An omni wheel carries 15 small rollers round its rim. Their pins lie in open pockets in the wheel body; this part closes the body's outer face and keeps the pins in.
- Datum: wheel axis and the body's outer face.
- Rollers: every 24°, the first straight down, centred at radius 20.5; 11 mm across, 3.2 wide. Their pins, 2 mm thick and 6 long, have their axes 1 mm below the face, so the rollers stand out through this part.
- The body takes the floor load; the pins must only be kept from coming out.
- A bearing's outer ring, 13 mm across, is pressed into the body and stands 0.5 proud; this part must be centred on it and hold it in. The bearing's inner ring, about 7.6 mm across, and a 6 mm washer on it, stay free.
- Three M2.5 screws come from behind on a 21 mm circle, in line with the third, eighth and thirteenth rollers, and reach 2.6 mm past the face.
- The rollers touch carpet at radius 26; nothing else may.
- 48 a year.

The part is a disc with a precise centre, so it is turned from 6061-T6, then slotted and tapped.

It is 3 mm thick, which gives the screws 2.6 mm of thread and keeps their tips inside. The diameter is 46 mm: 3 mm short of the rollers' reach, and still 2.5 clear when the wheel stands between two rollers.

Fifteen slots, 3.6 wide, leave 0.2 mm beside each roller. They start at radius 14.7, just inside the roller's inner edge at about 15.1. The spokes between them are 2.6 mm wide at the root, and cover the pins' ends.

On the inner face, a 13.02 mm bore 0.55 deep centres the cover on the bearing. The 11.4 mm hole leaves a lip over the outer ring and clears the inner ring and washer. A 14 mm recess, 1.7 deep, lies in the outer face.

The model, in CadQuery:

```python
"""Wheel cover."""

import math
import cadquery as cq

WHEEL_D = 46
COVER_T = 3
WHEEL_PCD = 21
WHEEL_M = 2.5
RECESS_D, RECESS_DEPTH = 14, 1.7
WHEEL_BEARING, BEARING_PROUD, BEARING_LIP_D = (5, 13, 4), 0.5, 11.4  # 695 bearing: bore, outside, width; how far it stands out of the body; the hole inside the lip
ROLLERS = 15
SLOT_W = 3.6
SLOT_R = 14.7


def polar(r, angle, about=(0, 0)):
    return (about[0] + r * math.cos(math.radians(angle)), about[1] + r * math.sin(math.radians(angle)))


ROLLER_ANGLES = [-90 + 360 * k / ROLLERS for k in range(ROLLERS)]
WHEEL_SCREWS = [polar(WHEEL_PCD / 2, a) for a in ROLLER_ANGLES[2::5]]
PILOT_D, PILOT_DEPTH = WHEEL_BEARING[1] + 0.02, BEARING_PROUD + 0.05


def slotted_disc(corner):
    slot = (
        cq.Workplane("XY")
        .box(WHEEL_D / 2, SLOT_W, COVER_T, centered=(False, True, False))
        .edges("|Z")
        .fillet(corner)
        .val()
    )
    slots = (
        cq.Workplane("XY")
        .polarArray(SLOT_R, ROLLER_ANGLES[0], 360, ROLLERS)
        .eachpoint(lambda loc: slot.moved(loc))
    )
    return cq.Workplane("XY").circle(WHEEL_D / 2).extrude(COVER_T).cut(slots)


result = (
    slotted_disc(0.8)  # the slots' corners are rounded
    .faces(">Z")
    .workplane(origin=(0, 0, COVER_T))
    .cboreHole(BEARING_LIP_D, RECESS_D, RECESS_DEPTH)
    .faces("<Z")
    .workplane(origin=(0, 0, 0))
    .hole(PILOT_D, PILOT_DEPTH)
    .faces(">Z")
    .workplane(origin=(0, 0, COVER_T))
    .pushPoints(WHEEL_SCREWS)
    .hole(WHEEL_M)
)
```
